The upper run of a 200 mm conveyor belt slides on a bed, made as three like sections in line. Design one section. Lengths count from its drive end, heights from the bed's top.

- **Length:** the three share 3,164 mm, with 4 mm between them.
- **Side profiles:** 204 mm apart, tops level with the bed. The belt stands 2 mm above them and must stay above them under load.
- **Cross members:** 200 mm long, at 78 and 916 mm, with M5 threads in their ends 12 mm down.
- **Drive drum:** 80 mm in diameter and 208 mm wide, its top level with the bed. Its axis is 27 mm before the first section. The gap may be 5 mm at most.
- **Load:** 30 kg a lane, so about 100 N a section, mostly along one side. The belt runs dry at 115 mm/s, 4,000 hours a year, in dusty air.

Six per machine, 240 a year.

A section is a shallow channel, 1,052 mm long and 204 mm wide, laser-cut and folded from 2 mm galvanised sheet. The zinc needs no paint, which the belt would rub off.

The 22 mm flanges make it stiff. Even if one flange with half the top takes the whole 100 N, it sags about 0.5 mm over the 838 mm between cross members (5 x 0.095 N/mm x 838⁴ / (384 x 210,000 x 5,450)). The belt therefore stays above the profiles. The flanges fit between cross members and profiles, and have 6 mm holes for the M5 screws, which leaves room for bending errors.

Both ends are turned down 15° over 14 mm. The end's cut edge then lies 3.6 mm under the belt and can't scrape it. The ends are only 195 mm wide, though, so on each side about 11 mm of cut edge, between the lip and the flange, lies flush under the belt's outer 2.5 mm, and so does the notch's corner. Left sharp, these edges could scrape the belt, so they are rounded to 0.5 mm on top, while the blank is still flat. The rounding runs on along the lip's sides and down the flange's ends. At the drive drum the lip ends 4 mm from the rim, inside the 5 mm allowed. The flanges stop 25 mm short of each end, because at full length they would run into the drum.

The part in CadQuery (millimetres):

```python
"""Slider bed. One section of the shallow channel under the top run; z = 0 is its top, y = 0 its drive end. Both ends are turned down, so that their end edges stay clear of the belt."""

from math import cos, radians, sin, tan
import cadquery as cq

CENTRES = 3300
CAP_L = 85
TAKE_UP_IN = 55
DRUM_Y = CAP_L
IDLER_Y = CAP_L + CENTRES
PROFILE_END = IDLER_Y - TAKE_UP_IN  # with the idler run in to here, the endless belt passes over the profile and both drums
LANE_W = 230
BELT_TOP = 810
BELT_T = 2
PROFILE_T = 13
PROFILE_Z = 689
SIDE_SLOT_V = 107
BED_T, BED_R, BED_FLANGE = 2, 2, 22
BED_W = LANE_W - 2 * PROFILE_T
BED_NOTCH, BED_RELIEF, BED_LIP, BED_LIP_ANGLE, BED_SET_BACK = 25, 0.5, 14, 15, 27
BED_EDGE_R = 0.5  # on top of the cut edges at lips and notches, which lie flush under the belt's sides
NIP_BACK = 50
NIP_SPARE = 4
BED_Y0, BED_Y1, BED_SECTIONS, BED_JOINT = DRUM_Y + BED_SET_BACK, PROFILE_END - NIP_BACK - NIP_SPARE, 3, 4
BED_PITCH = (BED_Y1 - BED_Y0 + BED_JOINT) / BED_SECTIONS
BED_L, BED_MEMBER_YS = BED_PITCH - BED_JOINT, (78, 916)  # one section, and its two cross members from its drive end
WIDE_CLEARANCE = {5: 6, 6: 7}  # across bends and welds


def both_sides(half):
    """The points of a half outline, and their mirror images."""
    return [*half, *[(-u, v) for u, v in reversed(half)]]


side, end, dip = BED_W / 2, BED_L / 2, radians(BED_LIP_ANGLE)
knee, drop = end - BED_LIP * cos(dip), BED_LIP * sin(dip)
lip_side = side - BED_R - BED_T - BED_RELIEF

channel = (
    cq.Workplane("XZ", origin=(0, BED_L - BED_NOTCH, 0))
    .polyline(both_sides([(side, 0), (side, -BED_FLANGE), (side - BED_T, -BED_FLANGE), (side - BED_T, -BED_T)]))
    .close()
    .extrude(BED_L - 2 * BED_NOTCH)  # the flanges stop short of the drums
    .edges("|Y").edges(">>Z[-2]").fillet(BED_R)
    .edges("|Y and >Z").fillet(BED_R + BED_T)
    .edges("|X and >Z").fillet(BED_EDGE_R)  # the notches' edges, and on down the flanges' ends
)

lipped_plate = (
    cq.Workplane("YZ", origin=(-lip_side, end, 0))
    .polyline(both_sides([(knee, 0), (end, -drop), (end - BED_T * sin(dip), -drop - BED_T * cos(dip)),
                          (knee - BED_T * tan(dip / 2), -BED_T)]))
    .close()
    .extrude(2 * lip_side)
    .edges("|X").edges(">>Z[-2]").fillet(BED_R)
    .edges("|X and >Z").fillet(BED_R + BED_T)
    .edges("|Y and >Z").fillet(BED_EDGE_R)  # the side edges, and on down the lips
)

member_holes = (
    cq.Workplane("YZ", origin=(-BED_W, 0, 0))
    .pushPoints([(y, PROFILE_Z + SIDE_SLOT_V - BELT_TOP + BELT_T) for y in BED_MEMBER_YS])
    .circle(WIDE_CLEARANCE[5] / 2)
    .extrude(2 * BED_W)
)

result = channel.union(lipped_plate).cut(member_holes)
```
